Thirteen cables and an air hose, 47 mm across as a bundle, pass up through a fixed steel tube in a robot's base. They twist by 165° each way as the robot turns, and would chafe on the steel. Give them something smooth to rub on.

The tube's bore is 60 mm and its length 188. Take its lower end as z = 0. Both mouths have a 1.5 mm chamfer. From z = 193 upward a rubber bush with a 54 mm bore turns with the robot. The part is put in from the top, before the tube's upper end passes through a lip seal for a 70 mm shaft, so it must pass that seal too.

It carries no load beyond the rubbing and must not creep out. Temperature 0 to 45 °C round the robot, and up to 70 °C in the gear grease round the tube. Quantity: 150 a year.

Acetal slides well against cable sheaths without grease and turns cleanly, so I bore and turn the liner from hollow bar. At 150 a year a mould for a tube this long would not pay.

The 54 bore matches the bush above and leaves the bundle 7 mm of play. Most of the outside is 59.6, which is clear of the tube. Only the top 20 mm is 60.08, which is a press fit at 20 °C.

That fit alone doesn't hold in the cold. Acetal shrinks by about 0.0001 per kelvin more than steel, so at 0 °C the liner has lost 0.12 mm on this diameter, against a grip of 0.08. With nothing else to hold it, it could then creep up the 2 mm to the turning bush. So it has a ring of 61 diameter round its outside from z = 0.5 down to z = -2, tapered from there to 59.6 at the lower end. The liner is pressed down the whole tube; the ring gives by 1.7% on the way and springs out in the chamfer of the lower mouth. There it lets the liner rise by 0.5 mm, or just under 1.5 at 70 °C, so the collar stays clear of the bush.

The sheaths would suffer most at the mouths. The liner therefore stands 5 mm out of the lower end, with its inner edge rounded to 2 mm. At the top a collar covers the steel edge, and its inner edge is rounded to 3.

The collar is 3 thick, which ends it at z = 191, 2 mm under the turning bush. Its diameter of 66 goes through the 70 mm seal without touching the lip, and it stops the liner from sliding down.

CAD program (build123d, mm):

```python
"""Tube liner. Along cable tube 1; it is pressed in from the top, catches in the lower mouth, and stands out of both mouths with a round lip."""

from collections import namedtuple
from build123d import *

Ring = namedtuple("Ring", "d od w")  # a bearing or a lip seal
BEARING_6816 = Ring(80, 100, 10)
SEAL_70 = Ring(70, 90, 10)
Hollow = namedtuple("Hollow", "bearing seal seat flange circle m tube_bore tube_flange tube_circle tube_l tube_ring")
HOLLOW_1 = Hollow(BEARING_6816, SEAL_70, 90, 132, 58, 6, 60, 100, 43, 188, 72)
LINER_BORE, LINER_PLAY, LINER_GRIP, LINER_SEAT_L, LINER_LIP, LINER_COLLAR, LINER_MOUTHS = 54, 0.4, 0.08, 20, 5, (66, 3), (2, 3)
CATCH_D, CATCH_LOW, CATCH_HIGH = 61, -2, 0.5  # the ring that springs out in the chamfer of the tube's lower mouth


def outline(*points):
    """A polygon; a third number rounds that corner."""
    with BuildSketch() as shape:
        Polygon(*[p[:2] for p in points], align=None)
        for x, y, *radius in points:
            if radius:
                fillet(shape.vertices().sort_by_distance((x, y, 0))[0], radius[0])
    return shape.sketch if shape.face().normal_at().Z > 0 else Sketch([-shape.face()])


def turned(*profile):
    """The solid that a profile of (r, z) sweeps about z."""
    with BuildPart() as body:
        revolve(Plane.XZ * outline(*profile), Axis.Z)
    return body.part


bore, r, seat, (collar, thick), top = LINER_BORE / 2, (HOLLOW_1.tube_bore - LINER_PLAY) / 2, (HOLLOW_1.tube_bore + LINER_GRIP) / 2, LINER_COLLAR, HOLLOW_1.tube_l

result = turned((bore, -LINER_LIP, LINER_MOUTHS[0]), (r, -LINER_LIP), (CATCH_D / 2, CATCH_LOW), (CATCH_D / 2, CATCH_HIGH), (r, CATCH_HIGH), (r, top - LINER_SEAT_L - 2), (seat, top - LINER_SEAT_L), (seat, top), (collar / 2, top), (collar / 2, top + thick), (bore, top + thick, LINER_MOUTHS[1]))
```
